This conductor takes 125 A from a battery breaker to a contactor inside a DC power shelf, in air up to 70 °C. Put the datum on the breaker's centreline at its rear face, y rearwards. The breaker's sprung jaws grip a finger 3 mm thick about 4 mm inside that face, in a chamber 27 wide and 17 deep. A moulded guide with a slot 25 × 3.3 stands from y 0 to 8. An M4 insulator supports the conductor at x 0, y 25, and the contactor's flat lead, 18 wide, lies on top at x −2.6, y 54, held by an M6 bolt reached only from above. The contactor's body begins at y 68 and reaches below the conductor. The earthed side wall is at x 18.4, and another live bar ends at x −22.6; keep 5 mm from both. 3,000 a year.

The jaws fix the thickness at 3 mm, so the bar is one flat piece of copper, laser-cut, tumbled and tinned for the sliding contact and the bolted joint.

The finger is 24 wide, which fits the guide's slot, and reaches 14 mm into the breaker, well past the point of grip. Its tip corners are cut back 1.5 mm to lead it through the guide's slot and into the chamber; the tumbling rounds the edges that part the jaws. It carries 125 / 72 = 1.7 A/mm².

Behind the guide the bar widens to 26 mm or a little more and runs straight to the contactor. No spanner reaches below, so the M6 joint uses a clinch nut in an 8.7 mm hole. That is the narrowest section: (26 − 8.7) × 3 = 51.9 mm², or 2.4 A/mm². The insulator's screw has a 4.5 mm hole. The edges stay 6.4 mm from the side wall and 7 mm from the neighbouring bar. The rear end, at y 67, stops 1 mm short of the contactor's body.

The part in CadQuery (millimetres):

```python
"""Battery bar. The brief's datum lies at x 202.6, y 110 here, and the underside at z 0."""

import cadquery as cq

CLEAR = {3: 3.4, 4: 4.5, 6: 6.6}  # clearance holes
NUT_HOLE = {4: 5.4, 6: 8.7}  # of clinch nuts
BATTERY_X = 202.6
FINGER_W = 24
BAR_T = 3
BAR_W = 26
FINGER_Y = 96
SPINE_Y = 135
BOLT_Y = [164, 224]
CONTACTOR_X = 200

# A pointed finger for the breaker
finger = (
    cq.Workplane("XY", origin=(BATTERY_X - FINGER_W / 2, FINGER_Y, 0))
    .box(FINGER_W, SPINE_Y + BAR_W / 2 - FINGER_Y, BAR_T, centered=False)
    .faces("<Y")
    .edges("|Z")
    .chamfer(1.5)
)

# A straight length of bar that reaches half its width past two points
run = (
    cq.Workplane("XY", origin=(CONTACTOR_X - BAR_W / 2, SPINE_Y - BAR_W / 2, 0))
    .box(BAR_W, BOLT_Y[0] - SPINE_Y + BAR_W, BAR_T, centered=False)
)

holes = (
    cq.Workplane("XY")
    .moveTo(BATTERY_X, SPINE_Y)
    .circle(CLEAR[4] / 2)
    .moveTo(CONTACTOR_X, BOLT_Y[0])
    .circle(NUT_HOLE[6] / 2)
    .extrude(BAR_T)
)

result = finger.union(run).cut(holes)
```
